This part holds the front rubber blade of a floor robot's curved drying tool, and is the front wall of its suction channel. It hangs from the underside of a steel plate that runs 66 mm above the floor at work. The blade, 3 mm thick, lies on its front face, on an arc of 773 mm radius that spans 50° to each side of the middle. A band 28 mm high clamps the blade with seven M5 screws at 16° steps, on a line 20 mm below the plate. Water enters through notches that open up to 12 mm above the floor, so the part must end at least 20 mm above it. A hard floor edge may strike its lower edge with 960 N. It is always wet. The yearly number is 60.

A blade that wipes evenly needs a smooth, stiff arc behind it. I laser-cut a strip of S235, roll it to 773 mm inside radius and weld it under the plate, which then holds its shape; powder coating keeps the water off all but the seven threads. These are plugged while it is coated, and their screws go in with waterproof grease, so that they still come out when the blade is worn.

It is 40 mm high. That backs the whole clamping band with 6 mm to spare and ends 26 mm above the floor, well over the notches, so the rubber below can bend freely.

The thickness is 5 mm for the sake of the screws: tapped straight into the web, M5 gets six turns, and no nuts stand in the suction channel. It also takes the knock. If 960 N at the lower edge spreads over 100 mm of length, the root sees 960 × 40 / (100 × 5² / 6) = 92 MPa. The end screws sit 27 mm from the strip's ends, so the blade's tips are held.

CAD program (FreeCAD, mm):

```python
"""Front blade web. The origin lies on the axis of the arc, with y to the rear and z up.
The tool is drawn raised by 30 mm: at work the floor lies at z = 30."""

import math
import FreeCAD as App
import Part
from FreeCAD import Vector

EDGE_BREAK = 0.3  # brushed onto the cut edges of the large sheets that a hand meets


def polar(r, degrees, z=0):
    return Vector(r * math.cos(math.radians(degrees)), r * math.sin(math.radians(degrees)), z)


def holes(points, way, d, depth):
    """Holes that start at the points and run along way. A thread is plain, at its major diameter."""
    return [Part.makeCylinder(d / 2, depth, p, way) for p in points]


def break_edges(sheet, t, size):
    """Chamfers the cut edges of the sheet, on both faces."""
    return sheet.makeChamfer(size, [e for e in sheet.Edges if abs(e.Length - t) > 0.01])


def sector(inner, outer, first, last, z):
    """Part of a ring, from the angle first to last."""
    middle = (first + last) / 2
    return Part.Face(Part.Wire([
        Part.Arc(polar(outer, first, z), polar(outer, middle, z), polar(outer, last, z)).toShape(),
        Part.LineSegment(polar(outer, last, z), polar(inner, last, z)).toShape(),
        Part.Arc(polar(inner, last, z), polar(inner, middle, z), polar(inner, first, z)).toShape(),
        Part.LineSegment(polar(inner, first, z), polar(outer, first, z)).toShape(),
    ]))


SQUEEGEE_Z = 100
SQUEEGEE_T, FRONT_WEB_R, WEB_T, WEB_HIGH, BLADE_ARC, BLADE_SCREW_Z = 4, 773, 5, 40, 50, 76
BLADE_ANGLES = [90 + 16 * k for k in range(-3, 4)]
SQUEEGEE_UNDER = SQUEEGEE_Z - SQUEEGEE_T
inner = FRONT_WEB_R
t = WEB_T
low = SQUEEGEE_UNDER - WEB_HIGH
high = SQUEEGEE_UNDER
hole = 5

strip = sector(inner, inner + t, 90 - BLADE_ARC, 90 + BLADE_ARC, low).extrude(Vector(0, 0, high - low))
strip = break_edges(strip, t, EDGE_BREAK)
for angle in BLADE_ANGLES:
    strip = strip.cut(holes([polar(inner - 1, angle, BLADE_SCREW_Z)], polar(1, angle), hole, t + 2))

result = strip
Part.show(result)
```
